A ball screw is held in its drive sleeve by an M10 screw from below. The screw's head is smaller than the bore it must pull against, and this part bridges the two.
- Sleeve: a recess 22 mm across and 16 mm deep. Its floor is the datum, with a 17 mm bore in the middle and a 5 mm keyway beside it.
- The ball screw ends 1 mm behind that floor and must not be touched.
- M10 socket head screw, class 12.9: head 16 mm across and 10 mm high. It must stay inside the recess.
- Load: if the nut jams, the drive's limit of 4 N m at 1 mm of lift a turn gives 4 x 2π / 0.001 = 25 kN through the screw.
- The whole joint turns at 600 rpm.
- Quantity: 600 a year.

The 16 mm head would pass straight into the 17 mm bore, so the washer has to work as a thick ring in bending.

**Thickness.** The head presses at a mean radius of 6.8 mm and the floor supports at 9.5 mm. At 25 kN that tilts the ring with 25,000 x 2.7 / 2π = 10.7 N m. Over a section 5.55 mm wide and 5 mm thick this is about 460 MPa on average, and more at the bore's edge. Mild steel would dish, so it is 42CrMo4, quenched and tempered to a yield point of at least 750 MPa; soft-annealed bar could dish too. The jam load should still be proved by test. The screw must not be tightened to the full torque of its class: the usual 80 N m or so clamps with about 50 kN, which makes 920 MPa on average and dishes the ring. Tighten it to 30 N m. That clamps with about 18 kN and leaves the jam's 25 kN as about the most that the ring sees. With 5 mm the head ends 1 mm inside the recess; above 6 mm it would stick out.

**Diameters.** 21.6 mm outside leaves 0.2 mm a side in the recess and uses nearly all of the narrow floor. The 10.5 mm bore clears the M10 screw by only 0.25 mm a side, which keeps metal under the head.

It is turned from bar, with 0.3 mm chamfers.

CAD program (FreeCAD, mm):

```python
"""End washer. Z runs up the screw's axis; the recess floor lies at z = 18, and the washer sits below it."""

import FreeCAD as App
import Part
from FreeCAD import Vector

RECESS_D = 22
RECESS_Z = 18
END_SCREW = (10, 25)
END_WASHER_T = 5


def tube(bore, outside, start, end, edge=0.3):
    body = Part.makeCylinder(outside / 2, end - start, Vector(0, 0, start))
    body = body.cut(Part.makeCylinder(bore / 2, end - start, Vector(0, 0, start)))
    rims = [e for e in body.Edges if isinstance(e.Curve, Part.Circle)]
    return body.makeChamfer(edge, rims)


END_WASHER = tube(END_SCREW[0] + 0.5, RECESS_D - 0.4, RECESS_Z - END_WASHER_T, RECESS_Z)

result = END_WASHER
Part.show(result)
```
